- Joins the socket of a ball joint to a sloping block under a shaking table.
- Datum: the socket's axis, where it meets the block's face.
- Socket side: a round foot of 150 diameter with a spigot 35.94 across and 8 long, and six M12 screws on a 62 circle that reach 23 mm past the foot.
- Block side: M16 threads at (±97, ±40); a 12 mm dowel hole at one of (±97, 0) and a dowel slot at the other.
- The block's face reaches 125 mm each way in x, and 70 and 136 mm in y.
- Load: 70 kN of push and pull at the ball's centre, 80 mm in front of the foot, up to 24° off the axis, at road frequencies.
- The table is taken off for service, and must go back to the same place.
- Yearly need: 60.

Under a pull of 70 kN the inner screws lift the middle while the outer ones hold the ends, so this is a short beam. At 24° the side load adds 28 x 115 / 194 = 17 kN to one end's 32, so the moment is 49 kN x 76 mm = 3.7 kNm. At 35 mm thick, through two of the M12 holes and the recess, that gives about 193 MPa; at 25 mm it would be about 385, and the load reverses. I mill it from 42CrMo4 bar and zinc plate it.

The plate is 240 x 130 mm, which stays on the block's face. A 36 mm recess, 9 deep, centres the socket without its spigot touching the bottom. The six M12 holes are tapped right through.

The M16 screws pass through 17.5 mm holes and only clamp. Two reamed 12 mm holes take the dowels, which bring the joint back to its place after service.

The model, in CadQuery:

```python
"""Socket flange."""

import math
import cadquery as cq


def sin(degrees):
    return math.sin(math.radians(degrees))


def cos(degrees):
    return math.cos(math.radians(degrees))


def polar(radius, angles):
    return [(radius * cos(a), radius * sin(a)) for a in angles]


def corners(x, y):
    return [(i * x, j * y) for i in (-1, 1) for j in (-1, 1)]


def both(*values):
    return [k * v for v in values for k in (-1, 1)]


CLEARANCE = {3: 3.4, 5: 5.5, 8: 9, 10: 11, 12: 13.5, 16: 17.5, 20: 22}
SPIGOT_D = 36
SPIGOT_L = 8
SOCKET_SCREWS = polar(31, range(0, 360, 60))
PAD_L, PAD_W, PAD_T, PAD_SCREWS = 240, 130, 35, corners(97, 40)  # flange of an upper socket
PAD_DOWELS = [(x, 0) for x in both(97)]
PAD_DOWEL_D = 12


def make_socket_flange():
    # Threads are plain, at their major diameter.
    return (
        cq.Workplane("XY")
        .box(PAD_L, PAD_W, PAD_T, centered=(True, True, False))
        .faces(">Z")
        .workplane(origin=(0, 0, PAD_T))
        .hole(SPIGOT_D, SPIGOT_L + 1)
        .pushPoints(PAD_SCREWS)
        .hole(CLEARANCE[16])
        .pushPoints(PAD_DOWELS)
        .hole(PAD_DOWEL_D)
        .pushPoints(SOCKET_SCREWS)
        .hole(12)
    )


result = make_socket_flange()
```
